- Closes the side opening of a sweeping robot's brush chamber. The roller comes out through that opening.
- Datum: x outward from the robot's middle, y from the nose, z from the floor.
- Opening in the wall: 296 mm wide about y 670, open below, with a round top at z 288. The wall's outer face is at x 331.
- The roller's 25 mm spindle passes through at y 670, z 140. It swings about y 480, z 235: 14° up and 10° down.
- Fixing points: M6 threads in the wall at (494, 120), (828, 125) and (800, 246). Hand knobs of 28 mm must stay below a sill at z 268.
- A rubber skirt hangs outside from three M6 screws at y 552, 679 and 806, z 74.
- A swing arm passes at x 349.
- Nothing below z 60. Thrown grit inside. 600 a year, one shape for both sides.

A flat plate does this job, so it is laser cut from 3 mm S235 and powder coated. Being flat, the blank serves left and right alike; only the skirt's nuts and the slot's brush strips go on opposite faces, so the finished covers are a left and a right one.

The plate laps the opening by at least 12 mm, at the top, where it ends at z 300. Its upper corners are cut off where there is nothing to cover. Low in front it steps forward to y 482 to reach the first fixing point.

The spindle's slot is an arc about the swing's pivot, 212 mm in radius and 31 mm wide. That leaves 3 mm on each side of the spindle all the way from 10° down to 14° up. But the slot is 120 mm long, and bare it leaves some 30 cm² open above and below the spindle, where thrown grit gets out. So a flexible nylon brush strip is bonded inside along each long edge of the slot, at most 8 mm thick, with bristles that reach 16 mm to the slot's middle. Each strip runs on to the tips of the slot's round ends, which alone are 7.5 cm². The bristles rub on the turning spindle, so they are checked for wear whenever the roller is changed. The slot is closed, so cover and spindle come out together.

Three 6.6 mm holes take hand screws on the left, where the roller comes out, and button-head screws on the right. The skirt's screws go into clinch nuts in 8.7 mm holes, set from inside, because 3 mm of sheet gives too short an M6 thread. The lower edge stays at z 60; the rubber does the rest.

The model, in CadQuery:

```python
"""Chamber cover, drawn as on the left; x = 0 is the wall's outer face, which lies at x 331 in the robot."""

import math

import cadquery as cq

CLEAR = {3: 3.4, 4: 4.5, 5: 5.5, 6: 6.6, 8: 9, 10: 11}  # clearance holes; tapped holes are drawn at the thread's size
SHEET_T = 3
CLINCH = {4: (5.4, 7.9, 2), 6: (8.7, 11, 4)}  # self-clinching nuts in sheet: hole, body, height
BELLY_Z = 60
PIVOT_Y = 480
ROLLER_PIVOT_Z = 235
ROLLER_RANGE = (-10, 14)
ROLLER_Y = 670
ROLLER_D = 280
ROLLER_Z = ROLLER_D / 2
COVER_Y, COVER_NOSE, COVER_TOP, COVER_BOLTS = (508, 850), 482, 300, ((494, 120), (828, 125), (800, 246))  # all three lie under the sill
STRIP_Z = 74
SKIRT_BOLTS = (552, 679, 806)


def swung(point, pivot, angle):
    """A point of the side view, turned about a pivot."""
    a = math.radians(angle)
    dy, dz = point[0] - pivot[0], point[1] - pivot[1]
    return (
        pivot[0] + dy * math.cos(a) - dz * math.sin(a),
        pivot[1] + dy * math.sin(a) + dz * math.cos(a),
    )


ROLLER_AT = (ROLLER_Y, ROLLER_Z)
ROLLER_PIVOT = (PIVOT_Y, ROLLER_PIVOT_Z)


def swing_slot(point, width):
    """Room for what swings with the roller's arms, as deep as the sheet."""
    low, high = ROLLER_RANGE
    k = width / 2 / math.dist(point, ROLLER_PIVOT)
    dy, dz = k * (point[0] - ROLLER_PIVOT[0]), k * (point[1] - ROLLER_PIVOT[1])
    outer = (point[0] + dy, point[1] + dz)
    inner = (point[0] - dy, point[1] - dz)
    ahead = swung(outer, point, 90)
    behind = swung(outer, point, -90)
    return (
        cq.Workplane("YZ")
        .moveTo(*swung(outer, ROLLER_PIVOT, low))
        .threePointArc(outer, swung(outer, ROLLER_PIVOT, high))
        .threePointArc(swung(ahead, ROLLER_PIVOT, high), swung(inner, ROLLER_PIVOT, high))
        .threePointArc(inner, swung(inner, ROLLER_PIVOT, low))
        .threePointArc(swung(behind, ROLLER_PIVOT, low), swung(outer, ROLLER_PIVOT, low))
        .close()
        .extrude(SHEET_T)
    )


y0, y1 = COVER_Y
cover = (
    cq.Workplane("YZ")
    .polyline([(COVER_NOSE, BELLY_Z), (y1, BELLY_Z), (y1, 235), (785, COVER_TOP), (590, COVER_TOP), (y0, 215), (y0, 150), (COVER_NOSE, 135)])
    .close()
    .extrude(SHEET_T)
    .edges("|X")
    .fillet(6)
    .cut(swing_slot(ROLLER_AT, 31))  # two brush strips, bonded inside, close it round the spindle
)
cover = (
    cover.cut(cq.Workplane("YZ").pushPoints(COVER_BOLTS).circle(CLEAR[6] / 2).extrude(SHEET_T))
    .cut(cq.Workplane("YZ").pushPoints([(y, STRIP_Z) for y in SKIRT_BOLTS]).circle(CLINCH[6][0] / 2).extrude(SHEET_T))
)

result = cover
```
